A laser sensor looks out of the front left corner of a driverless vehicle and must keep its aim when the plastic cover around it is taken off, so it needs its own support on the steel frame. Take the front of two M8 threads in the frame's level top as origin; the second lies 25 mm behind it. The sensor's back is 32 mm ahead, 119 mm outboard and 98 mm up, with M4 threads 40 mm above and below its middle and its lead at the middle. A frame wall rises 10 mm between 20 and 32 mm outboard, and its weld to the frame's top lies in the inboard corner. The sensor is 24 mm wide and reaches 52 mm ahead of its back, through a pocket of the cover. The pocket's back face lies 3 mm ahead of the sensor's back, and its sides 3 mm outboard and 4 mm inboard of the sensor. The sensor weighs 0.18 kg, a hand may push it with 100 N, and it must be turned a few degrees to aim it. One a vehicle, 40 a year.

One bend gives both faces, a level foot and an upright, so I cut the crank into the blank and bend 6 mm S235 once. The upright starts 30 mm wide at the foot, runs outboard over the frame wall and rises 36 mm wide behind the sensor. The crank passes at least 10 mm above that wall. The wall's weld lies in the corner beside the foot: a 5 mm fillet would reach 3 mm under a foot of the full 36 mm, which then couldn't lie flat. So foot and bend are 6 mm narrower on that side, and their edge keeps 8 mm from the wall and 3 mm from the weld. With the arm turned 3 degrees, the foot's rear corner still clears the weld by 1 mm.

A push of 100 N at the sensor acts 92 mm above the foot. In the bend's 30 x 6 section that is about 51 MPa of bending. The sensor lies 122 mm outboard of that section's middle, which adds 39 MPa of twist, about 84 MPa together. S235 bears that, so a push doesn't leave the arm bent.

For aiming, the front screw has a round 9 mm hole and the rear one a slot with 1.5 mm each way. Over 25 mm this turns the arm about 3 degrees to either side. With the cover on it turns less: swung ahead, the upright meets the pocket's back after about 1.3 degrees, and swung back, the sensor meets the pocket's side after about 2. The sensor's front lies 84 mm ahead of the screw that it turns about. Wider holes in the foot would let the arm also shift, by just over 4 mm to the rear and 1 mm inboard, but it would then have no fixed pivot to be aimed about. So I ask the pocket's designer to set its back 5 mm further ahead where the arm passes it, and each of its sides 1.5 mm further from the sensor. At 3 degrees the upright's edge then uses 7.2 of 8 mm, and the sensor's front corner 4.2 of 4.5 mm. Until the pocket has this, the smaller angles hold. An 18 mm hole passes the lead. The arm is powder coated.

CAD program (build123d, mm):

```python
"""Left sensor arm. x runs to the rear, y to the vehicle's right and z up; the front M8 thread's mouth lies at (150, -280, 472)."""

import functools
import math
from build123d import *

X = Vector(1, 0, 0)
Z = Vector(0, 0, 1)
CLEAR = {3: 3.4, 4: 4.5, 5: 5.5, 6: 6.6, 8: 9, 10: 11, 12: 13.5, 16: 17.5}  # ISO 273 medium
BULKHEAD_X = 426
SEAT_Y = 300
SEAT_Z = 427
SEAT_T = 25
SEAT_TOP = SEAT_Z + SEAT_T
SEAT_FRAME_T = 20
SEAT_FRAME_W = (40, 16)
SEAT_FRAME_TOP = SEAT_TOP + SEAT_FRAME_T
SEAT_SCREW_Y = SEAT_Y - SEAT_FRAME_W[0] / 2
POCKET_X = 115
SIDE_SENSOR_AT, SIDE_SENSOR_HOLES = (POCKET_X + 3, 399, 570), (-40, 40)
ARM_T = 6
ARM_W = 36
ARM_RELIEF = 6  # foot and bend are so much narrower beside the frame wall, to clear its weld
ARM_SCREW_X = (150, 175)


def rounded_path(corners, close=False):
    """Straights through the corners (x, y) or (x, y, radius), as a wire."""
    points = [Vector(c[0], c[1]) for c in corners]
    edges, ends = [], []
    for k, (corner, p) in enumerate(zip(corners, points)):
        if len(corner) < 3 or not corner[2]:
            ends.append((p, p, None))
            continue
        back, ahead = (points[k - 1] - p).normalized(), (points[(k + 1) % len(points)] - p).normalized()
        half, radius = math.acos(back.dot(ahead)) / 2, corner[2]
        a, b = p + back * (radius / math.tan(half)), p + ahead * (radius / math.tan(half))
        ends.append((a, b, Edge.make_three_point_arc(a, p + (back + ahead).normalized() * (radius / math.sin(half) - radius), b)))
    for k, (_, b, arc) in enumerate(ends):
        edges += [arc] if arc else []
        following = ends[(k + 1) % len(ends)][0]
        if (close or k + 1 < len(ends)) and (following - b).length > 1e-6:
            edges.append(Edge.make_line(b, following))
    return Wire(edges)


def Contour(corners, mode=Mode.ADD):
    """A polygon whose corners may be rounded."""
    face = Face(rounded_path(corners, close=True))
    return add(face if face.normal_at().Z > 0 else -face, mode=mode)


def beside(corners, distance):
    """The same line of corners moved to its left, with the radii to suit."""
    points, out = [Vector(c[0], c[1]) for c in corners], []
    for k, (corner, p) in enumerate(zip(corners, points)):
        a = (p - points[k - 1] if k else points[1] - p).normalized()
        b = (points[k + 1] - p).normalized() if k + 1 < len(points) else a
        q = p + Z.cross(a + b) * (distance / (1 + a.dot(b)))
        out.append((q.X, q.Y, corner[2] - math.copysign(1, a.cross(b).Z) * distance) if len(corner) > 2 else (q.X, q.Y))
    return out


def Folded(corners, thickness):
    """The section of a bent sheet: one face runs through the corners, and the metal lies to their left."""
    return Contour([*corners, *beside(corners, thickness)[::-1]])


def facing(point, way):
    """The place at a point whose z axis looks that way."""
    return Plane(origin=point, z_dir=way).location


def rods(d, length, way, points, mode=Mode.ADD):
    with Locations(*(facing(p, way) for p in points)):
        Cylinder(d / 2, length, align=(Align.CENTER, Align.CENTER, Align.MIN), mode=mode)


def holes(d, way, points, reach=30):
    """Holes through all that lies within reach of the points."""
    rods(d, 2 * reach, way, [Vector(p) - Vector(way) * reach for p in points], Mode.SUBTRACT)


def lengthwise(y):
    """The plane of the side view at y; extrusions go toward -y."""
    return Plane.XZ.offset(-y)


@functools.cache
def make_right_sensor_arm():
    """The right-hand twin, mirrored below. Stands on the steel frame; its slot aims the sensor"""
    (x, y, z), low, w, foot = SIDE_SENSOR_AT, SEAT_FRAME_TOP, ARM_W / 2, SEAT_SCREW_Y
    side = foot + w - ARM_RELIEF
    with BuildPart() as part:
        with BuildSketch(lengthwise(y + w)):
            Folded([(x, z + 54), (x, low, 2 * ARM_T), (ARM_SCREW_X[1] + 14, low)], ARM_T)
        extrude(amount=y - foot + ARM_W)
        with BuildSketch(Plane.YZ):
            Contour([(foot - w, low), (side, low), (side, low + 24, 6), (y + w, z - 56, 6), (y + w, z + 54, 6), (y - w, z + 54, 6),
                     (y - w, z - 10, 20), (foot - w, z - 36, 20)])
        extrude(amount=BULKHEAD_X, mode=Mode.INTERSECT)
        holes(CLEAR[8], Z, [(ARM_SCREW_X[0], foot, low)])
        with BuildSketch(Plane.XY.offset(low)), Locations((ARM_SCREW_X[1], foot)):
            SlotCenterToCenter(3, CLEAR[8], rotation=90)
        extrude(amount=ARM_T, mode=Mode.SUBTRACT)
        holes(CLEAR[4], X, [(x, y, z + up) for up in SIDE_SENSOR_HOLES])
        holes(18, X, [SIDE_SENSOR_AT])
    return part.part


shape = make_right_sensor_arm()

with BuildPart() as part:
    add(shape.mirror(Plane.XZ))

result = part.part
```
